Inside a drone's fuselage, this tray carries the autopilot's circuit board, 124 x 88 mm, on four hexagon standoffs with M3 screws from below. Measured aft from the end of the tray in front, the board's holes lie at 6 and 120 mm, 39 mm either side of the middle. The tray rests on two foam ledges whose inner edges are 94 mm apart; the bay's walls stand 111 mm apart at that level, and its end wall is at 133 mm, with corners of 12 mm radius. Below the ledges there are 8 mm of free depth. Board and modules weigh about 0.1 kg and see 5 g at launch, so 5 N. The bay can be damp. Build rate: 20 a year.

With only 5 N to carry, the tray's real tasks are to hold four holes in place and to spread the load on soft foam. A flat plate of 3 mm plywood, cut by laser, does both and glues well to the ledges. Left bare, it would swell and warp in a damp bay. So it is cut from plywood with waterproof glue and gets two thin coats of varnish, edges and holes included, before it goes in; only the 8 mm strips that lie on the ledges stay bare, for the epoxy that glues them down and seals them.

It measures 130 x 110 mm, which leaves play to the walls, and its corners have the bay's 12 mm radius. Each long side rests on about 8 mm of ledge.

The four holes are 3.4 mm for M3. Their screw heads hang in the free depth between the ledges, so the tray still lies flat.

Between the holes a window of 102 x 82 mm takes out 59 % of the plate, as the middle carries nothing. The rails left along the sides are 14 mm wide, and 4 mm of wood remains between the window's end and each hole.

The model, in FreeCAD:

```python
"""Avionics tray. x runs aft and is 709 at the end of the tray in front; y = 0 is the middle of the bay, z = 0 the underside, on the ledges."""

import FreeCAD as App
import Part
from FreeCAD import Vector

PLY = 3  # plywood with waterproof glue, varnished all over but for the strips on the ledges
M3_CLEAR = 3.4
BAY_RADIUS = 12
AVIONICS_TRAY = (710, 840)
TRAY_HALF = 55
AVIONICS = (772, 124, 88, 5)  # x, length, width, inset: middle, sizes, holes from the edges


def rounded_plate(x, length, width, radius):
    """A plate as thick as the plywood, centred on (x, 0), with rounded corners."""
    plate = Part.makeBox(length, width, PLY, Vector(x - length / 2, -width / 2, 0))
    corners = [e for e in plate.Edges if e.BoundBox.ZLength > PLY / 2]
    return plate.makeFillet(radius, corners)


def board_holes(board):
    x, length, width, inset = board
    return [(x + a * (length / 2 - inset), b * (width / 2 - inset)) for a in (-1, 1) for b in (-1, 1)]


def board_seat(board):
    """The holes for a board's standoffs, and the window between them."""
    x, length, width, inset = board
    seat = [Part.makeCylinder(M3_CLEAR / 2, PLY, Vector(hx, hy, 0)) for hx, hy in board_holes(board)]
    seat.append(rounded_plate(x, length - 22, width - 6, 8))
    return seat


tray = rounded_plate(sum(AVIONICS_TRAY) / 2, AVIONICS_TRAY[1] - AVIONICS_TRAY[0], 2 * TRAY_HALF, BAY_RADIUS)
tray = tray.cut(board_seat(AVIONICS))

result = tray
Part.show(result)
```
